Shins, thighs and upper arms of two small game puppets are all to be the same piece, so 240,000 are needed a year. Each joins its neighbours through a loose nylon strap, 2 x 0.9 mm, at either end; the two strap positions are 40 mm apart. The next limb is a 3 mm plate that lies end to end with this one, its strap hole 3.5 mm from its end. The tightest loop between them measures 8 mm across the strap's middle.

As a shin, the link has its lower strap position 6.2 mm above a flat board, and must swing 70° each way in its own plane without touching it. The worst load is a 30 N pull from end to end, indoors.

At 240,000 a year the piece has to be a plain outline that nests closely, so it is a round-ended strip, laser cut from 3 mm plywood, 47 x 14.5 mm with two 3.5 mm holes. It is symmetrical and cannot be fitted the wrong way round.

Each hole's centre is 3.5 mm from the end. Touching plates then have their holes 7 mm apart, inside the 8 mm loop. That leaves 1.75 mm of wood outside the hole. Two shear planes of 1.75 x 3 mm carry 30 N at 2.9 MPa; I expect failure near 4 MPa, so this is the place to test.

The ends are round because of the board. A square corner would be 8.05 mm from the hole and strike it. The 7.25 mm radius, centred 3.75 mm up the link, still clears by 0.2 mm at 70°. Plywood's crossed layers also keep the short end from splitting.

The part in FreeCAD (millimetres):

```python
"""Limb link."""

import FreeCAD as App
import Part
from FreeCAD import Vector

PLY = 3
TIE_HOLE = 3.5
TIE_EDGE = 3.5  # from a tie hole's centre to the plate's end
LINK_SPAN, LINK_W = 40, 14.5

r = LINK_W / 2
x0, x1 = -TIE_EDGE, LINK_SPAN + TIE_EDGE  # the plate's ends
z0 = -PLY / 2

a = Vector(x0 + r, -r, z0)
b = Vector(x1 - r, -r, z0)
c = Vector(x1 - r, r, z0)
d = Vector(x0 + r, r, z0)
outline = Part.Wire([
    Part.LineSegment(a, b).toShape(),
    Part.Arc(b, Vector(x1, 0, z0), c).toShape(),
    Part.LineSegment(c, d).toShape(),
    Part.Arc(d, Vector(x0, 0, z0), a).toShape(),
])
link = Part.Face(outline).extrude(Vector(0, 0, PLY))

for x in (0, LINK_SPAN):
    link = link.cut(Part.makeCylinder(TIE_HOLE / 2, PLY + 2, Vector(x, 0, z0 - 1)))

result = link
Part.show(result)
```
